This rod carries the moving contact of a vacuum interrupter and its current: 1250 A, or 25 kA for 4 s. It moves 22.6 mm down to open, 10,000 times. Heights are from its foot, breaker closed.

- 0 to 25: a split copper clamp, 30 mm bore, takes the current.
- From below, an M16 steel stud enters 22 mm. It pulls the contact open; a nut against the foot presses it shut with 2500 N.
- 38 to 68: a fixed polymer guide, bore 36.2 with flats 32.2 apart, is pushed on from below after brazing. It must stop the rod from turning, since a twist would tear the bellows.
- Up to 142: a bellows, 46 mm inside. Its hood, with a 36.1 mm hole, is brazed on with its top at 142.
- At 175.6: the underside of the contact cup, 9 mm thick with a 24 mm hole, also brazed.

Above 142 is high vacuum. 1800 a year.

Every joint above the bellows is brazed in vacuum, so the stem is oxygen-free copper, which gives off hardly any gas there. It is turned from a slug, with milled flats.

The thinnest section is the foot, 29.95 mm round an M16 thread: 503 mm2, or 2.5 A/mm2. A fault warms it by about 49.7² x 4 x 1.75e-5/0.00344 = 50 K. Brazing leaves copper soft, but 2500/503 is only 5 MPa. The thread is 25 mm deep, so that the stud's full 22 mm can bear on the soft copper.

Above the foot the stem is 36 mm, and its shoulder stops the clamp at 25. At 142 it steps up to 42 mm, which gives the hood a seat for brazing. A 23.9 mm spigot centres the cup, with 0.1 mm for the braze.

Flats 32 mm apart run from the foot to 95 mm. The guide can thus be slid on from below, and still has 4 mm of flat to spare when the contact is open.

The model, in FreeCAD:

```python
"""Moving stem."""

import math
import FreeCAD as App
import Part
from FreeCAD import Vector


def polar(radius, angle):
    return Vector(radius * math.cos(math.radians(angle)), radius * math.sin(math.radians(angle)), 0)


GAUGE_22 = 0.76
GAUGE_11 = 3.04
PLATE_5 = 4.76
PLATE_8 = 7.94
RUN = 0.05
COARSE = {4: 0.7, 5: 0.8, 6: 1, 8: 1.25, 10: 1.5, 12: 1.75, 16: 2}  # thread pitches
EDGE = 0.5  # chamfer of a machined edge
CAB_H = 457
GASKET_T = 3
BEAM_H = 230
BEAM_Z = CAB_H + GASKET_T
BEAM_TOP = BEAM_Z + BEAM_H
SUPPORT_H = 428
HOUSING_H = 433
TERMINAL_T = 18
SUPPORT_Z = BEAM_TOP + PLATE_8
LOWER_Z = SUPPORT_Z + SUPPORT_H
HOUSING_Z = LOWER_Z + TERMINAL_T
UPPER_Z = HOUSING_Z + HOUSING_H
CERAMIC_H = 130
RING_H = 10
END_T = GAUGE_11
STEM_D = 36
STEM_FLATS = 32
STEM_NECK = 42
STEM_END = 30
HEAD_H = 34
SPIGOT_D = 24
CONTACT_T = 5
CUP_H = 32
CUP_WALL = 9
SHIELD_RING_T = PLATE_5
BELLOWS_L = 92
GUIDE_L = 22
BOTTLE_TOP = UPPER_Z - HEAD_H
BOTTLE_HALF = END_T + 2 * RING_H + CERAMIC_H + SHIELD_RING_T / 2
BOTTLE_MID = BOTTLE_TOP - BOTTLE_HALF
BOTTLE_Z = BOTTLE_MID - BOTTLE_HALF
CONTACT_Z = BOTTLE_MID + 11
BELLOWS_TOP = BOTTLE_Z + END_T + BELLOWS_L
BRAZE_GAP = 0.1
CLAMP_H = 25
STUD_D = 16
STUD_THREAD = 22
WIPE = 5
CLAMP_Z = HOUSING_Z + 42
SHAFT_Z = 535
SWING = 45  # degrees that the shaft driving this stem turns, anticlockwise, to open the contact
TOGGLE_R = 41.5
TOGGLE_L = 50
TOGGLE_ANGLE = 97


def toggle_height(opened):
    pin = polar(TOGGLE_R, TOGGLE_ANGLE + opened)
    return SHAFT_Z + pin.y + math.sqrt(TOGGLE_L**2 - pin.x**2)


EYE_Z = toggle_height(0)
STROKE = EYE_Z - toggle_height(SWING)
GAP = STROKE - WIPE
STEM_FLATS_TOP = round(BOTTLE_Z + GUIDE_L + GAP + 4 - CLAMP_Z)


def blind(d, length, core, depth):
    """A hole up from z = 0 that is finished over a length, and drilled deeper."""
    finished = Part.makeCylinder(d / 2, length)
    drilled = Part.makeCylinder(core / 2, depth - length, Vector(0, 0, length))
    tip = Part.makeCone(core / 2, 0, core / 2 * math.tan(math.radians(20)), Vector(0, 0, depth))
    return finished.multiFuse([drilled, tip])


def tapped(d, length):
    return blind(d, length, round(d - COARSE[d], 1), length + 3 * COARSE[d])


neck, end = BELLOWS_TOP + GAUGE_22 - CLAMP_Z, CONTACT_Z - CONTACT_T - CUP_H - CLAMP_Z
foot, spigot = (STEM_END - RUN) / 2, (SPIGOT_D - BRAZE_GAP) / 2
stem = Part.makeCone(foot - EDGE, foot, EDGE).multiFuse([
    Part.makeCylinder(foot, CLAMP_H - EDGE, Vector(0, 0, EDGE)),
    Part.makeCylinder(STEM_D / 2, neck - CLAMP_H, Vector(0, 0, CLAMP_H)),
    Part.makeCylinder(STEM_NECK / 2, end - neck, Vector(0, 0, neck)),
    Part.makeCylinder(spigot, CUP_WALL - EDGE, Vector(0, 0, end)),
    Part.makeCone(spigot, spigot - EDGE, EDGE, Vector(0, 0, end + CUP_WALL - EDGE)),
]).removeSplitter()
for x in (-STEM_FLATS / 2 - 10, STEM_FLATS / 2):  # flats keep the bellows from twisting
    stem = stem.cut(Part.makeBox(10, STEM_D, STEM_FLATS_TOP, Vector(x, -STEM_D / 2, 0)))
stem = stem.cut(tapped(STUD_D, STUD_THREAD + 3))

result = stem
Part.show(result)
```
